The thumb of a robot hand needs an outer shell, 400 a year. Datum: the bend axis at its root; y runs to the thumb's back, z along it.

Inside stands the drive, 25.0 mm wide and 14 mm deep, its long edges rounded to 2.5 mm or more (y = −18.9 to −4.9, z = 29 to 77). Behind it, a bar 3 mm wide moves on the middle plane, with a spring beside it, as far back as y = −0.9. One flank of the drive has an M2 thread at y = −7.7, z = 41.8; on left hands it is the other flank.

The tip's joint is at y = −9.2, z = 81, and the tip bends toward the palm.

A rubber cuff with an opening of 27.1 × 23.4 mm (y = −19.95 to 3.45), with corner radii of 4.35 mm in front and 6.85 mm behind, grips the shell from z = 35.6 to 40 and must not slide off toward the root. Expect only knocks and the cuff's pull.

With only knocks to bear, the wall can be thin: 1.15 mm of 6061 on the flats, and 0.82 mm where it is thinnest, at the front corners. I mill the shell from solid, since 400 a year would hardly repay a die. The room inside is 25.1 × 18.6 mm, which takes the drive, bar and spring. It is cut half from each end, about 27 mm deep, and its 2.55 mm front corners let a 5 mm cutter through.

The foot stands out 2.8 mm behind. It fills the cuff with 0.15 mm of squeeze all round, and a 0.6 mm rim below z = 35.3 stops the cuff. It also gives 3.95 mm of metal for an M2 set screw that clamps the shell to the drive. That screw is 2.8 mm off the middle, which clears the bar by 0.3 mm.

A plain hole in each flank meets the drive's thread, so one sleeve serves both hands. The mouth slants from z = 88.2 behind to 74.3 in front, where the tip bends in.

The model, in FreeCAD:

```python
"""Thumb sleeve. Both flanks have the key screw's hole, so that the one sleeve serves right and left hands."""

import math
import FreeCAD as App
import Part
from FreeCAD import Vector

SLIP = 0.05
KEY_SCREW = (-4.2, -15.8)  # keys the sleeve to the drive; taken from the next two values, it gives the screw's y and z
THUMB_ROD_Y = -11.9
THUMB_HEAD_Z = 26.0
SLEEVE_W, SLEEVE_Y, SLEEVE_WALL, SLEEVE_EDGE_R = 27.4, (-20.1, 0.8), 1.15, 1.0  # as wide as the drive asks
SLEEVE_R, SLEEVE_ROOM_R = (4.5, 5.3), (2.55, 3.4)  # corners in front and behind
SLEEVE_Z, SLEEVE_FRONT_END = (33.5, 88.2), 74.3
SLEEVE_STEP, SLEEVE_FOOT_R, SLEEVE_RAMP_Z, SLEEVE_RAMP_ANGLE = 2.8, 7.0, 48.0, 33.0  # the foot stands out behind, under a chamfer that runs round its corners into the flanks
SLEEVE_SCREW = (-2.8, 42.4)  # it clamps the sleeve to the drive, and stands off the middle to pass the bar
SLEEVE_RIM, SLEEVE_RIM_TOP = 0.6, 35.3  # the rim that the rubber cuff is drawn against


def outline(half, front, back, ahead, behind):
    """The face inside a rectangle with corner radii ahead in front and behind at the back."""
    corners = [
        (-half + ahead, front + ahead, ahead, 180),
        (half - ahead, front + ahead, ahead, 270),
        (half - behind, back - behind, behind, 0),
        (-half + behind, back - behind, behind, 90),
    ]
    arcs = []
    for x, y, r, start in corners:
        angles = [math.radians(start + a) for a in (0, 45, 90)]
        arcs.append([Vector(x + r * math.cos(a), y + r * math.sin(a), 0) for a in angles])
    edges = []
    for k, points in enumerate(arcs):
        edges.append(Part.Arc(*points).toShape())
        edges.append(Part.LineSegment(points[2], arcs[(k + 1) % 4][0]).toShape())
    return Part.Face(Part.Wire(edges))


def prism(face, start, end):
    """Extrudes a face drawn in (x, y) from one height to another."""
    return face.translated(Vector(0, 0, start)).extrude(Vector(0, 0, end - start))


def across(*points):
    """Extrudes a polygon drawn in (y, z) across the whole sleeve."""
    corners = [Vector(-SLEEVE_W, y, z) for y, z in points]
    return Part.Face(Part.makePolygon(corners + corners[:1])).extrude(Vector(2 * SLEEVE_W, 0, 0))


def sleeve_section(grow=0.0, foot=False):
    """Across the sleeve or its foot, grown all round."""
    half, front, back = SLEEVE_W / 2 + grow, SLEEVE_Y[0] - grow, SLEEVE_Y[1] + SLEEVE_STEP * foot + grow
    ahead, behind = SLEEVE_R[0] + grow, (SLEEVE_FOOT_R if foot else SLEEVE_R[1]) + grow
    return outline(half, front, back, ahead, behind)


def sleeve_room():
    half, front, back = SLEEVE_W / 2 - SLEEVE_WALL, SLEEVE_Y[0] + SLEEVE_WALL, SLEEVE_Y[1] - SLEEVE_WALL
    return outline(half, front, back, *SLEEVE_ROOM_R)


def ramp_z(y):
    return SLEEVE_RAMP_Z + (SLEEVE_Y[1] - y) * math.tan(math.radians(SLEEVE_RAMP_ANGLE))


SLEEVE_KEY = (THUMB_ROD_Y - KEY_SCREW[0], THUMB_HEAD_Z - KEY_SCREW[1])
SLEEVE_MOUTH = [(SLEEVE_Y[0], SLEEVE_FRONT_END), (SLEEVE_Y[1] - SLEEVE_WALL, SLEEVE_Z[1])]

foot = prism(sleeve_section(foot=True), SLEEVE_Z[0], ramp_z(SLEEVE_Y[0]))
foot = foot.cut(across((-10, ramp_z(-10)), (10, ramp_z(10)), (10, 70), (-10, 70)))

sleeve = prism(sleeve_section(), *SLEEVE_Z)
top_edges = [e for e in sleeve.Edges if e.CenterOfMass.z > SLEEVE_Z[1] - 0.01]
sleeve = sleeve.makeFillet(SLEEVE_EDGE_R, top_edges)
sleeve = sleeve.fuse(foot).removeSplitter()
sleeve = sleeve.fuse(prism(sleeve_section(SLEEVE_RIM, foot=True), SLEEVE_Z[0], SLEEVE_RIM_TOP)).removeSplitter()
sleeve = sleeve.cut(prism(sleeve_room(), *SLEEVE_Z))
sleeve = sleeve.cut(across(*SLEEVE_MOUTH, (SLEEVE_Y[0], SLEEVE_Z[1])))
sleeve = sleeve.cut(Part.makeCylinder(1, 5, Vector(SLEEVE_SCREW[0], SLEEVE_Y[1] + SLEEVE_STEP, SLEEVE_SCREW[1]), Vector(0, -1, 0)))
sleeve = sleeve.cut(Part.makeCylinder((2 + SLIP) / 2, SLEEVE_W, Vector(-SLEEVE_W / 2, *SLEEVE_KEY), Vector(1, 0, 0)))

result = sleeve.removeSplitter()
Part.show(result)
```
